Between the overhead boom of a test stand and the post that carries a manikin we need a connecting piece, six a year.

The post is 20 mm thick and upright. It has a cross hole for an M8 bolt, running sideways, and ends 20 mm above that bolt. Measured from the bolt, the boom's flat underside is 70 mm up, and a sleeve on the post ends 32 mm down. The boom is a slotted aluminium profile, 40 mm wide and 80 mm high. It can be drilled for M8 screws along its middle, and it stops 22 mm in front of the post's axis.

The load is 200 N of dead weight, plus 100 N at a foot 1.56 m below the boom, from any side. The manikin is taken down now and then by undoing the M8 bolt. It must not rattle while it walks.

A plain block does this. It is sawn from 60 × 40 mm aluminium 6061 flat bar, as wide as the boom, and 90 mm long: 70 up to the boom and 20 below the bolt.

Two M8 threads in the top, 32 mm apart and 24 mm deep, take screws that come down through the boom. The sideways pull is the worst case, because both screws then stand only 20 mm from the edge: 156 N m / 20 mm / 2 = 3.9 kN each, well within an M8.

The post slides into a 20.2 mm hole, 44 mm deep, and the M8 bolt crosses it through 8.2 mm. That much play would rattle, so a set screw from the front presses the post back. The hole sits 12 mm ahead of the block's middle. This leaves a front wall of 7.9 mm, right for a short M8 set screw, and the block still ends 4 mm behind the boom's end.

CAD program (CadQuery, mm):

```python
"""Hanger. The origin is the middle of its underside, 20 below the bolt and 12 behind the post's axis; x points forward, z up."""

import cadquery as cq


def drilled(*corners):
    """A hole to be drilled; one that is tapped is drawn at the thread's major diameter."""
    return cq.Workplane("XZ").polyline(corners).close().revolve(360, (0, 0), (0, 1))


post = drilled((0, 0), (10.1, 0), (10.1, 44), (0, 44 + 0.6 * 10.1)).translate((12, 0, 0))
bolt = cq.Workplane("XZ", origin=(12, 0, 20)).circle(8.2 / 2).extrude(21, both=True)
set_screw = cq.Workplane("YZ", origin=(17, 0, 9)).circle(8 / 2).extrude(14)
tapped = drilled((0, 0), (4, 0), (4, -24), (3.4, -24), (3.4, -28), (0, -28 - 0.6 * 3.4))

result = (
    cq.Workplane("XY")
    .box(60, 40, 90, centered=(True, True, False))
    .cut(post)
    .cut(bolt)
    .cut(set_screw)
)
for x in (-16, 16):
    result = result.cut(tapped.translate((x, 0, 90)))
```
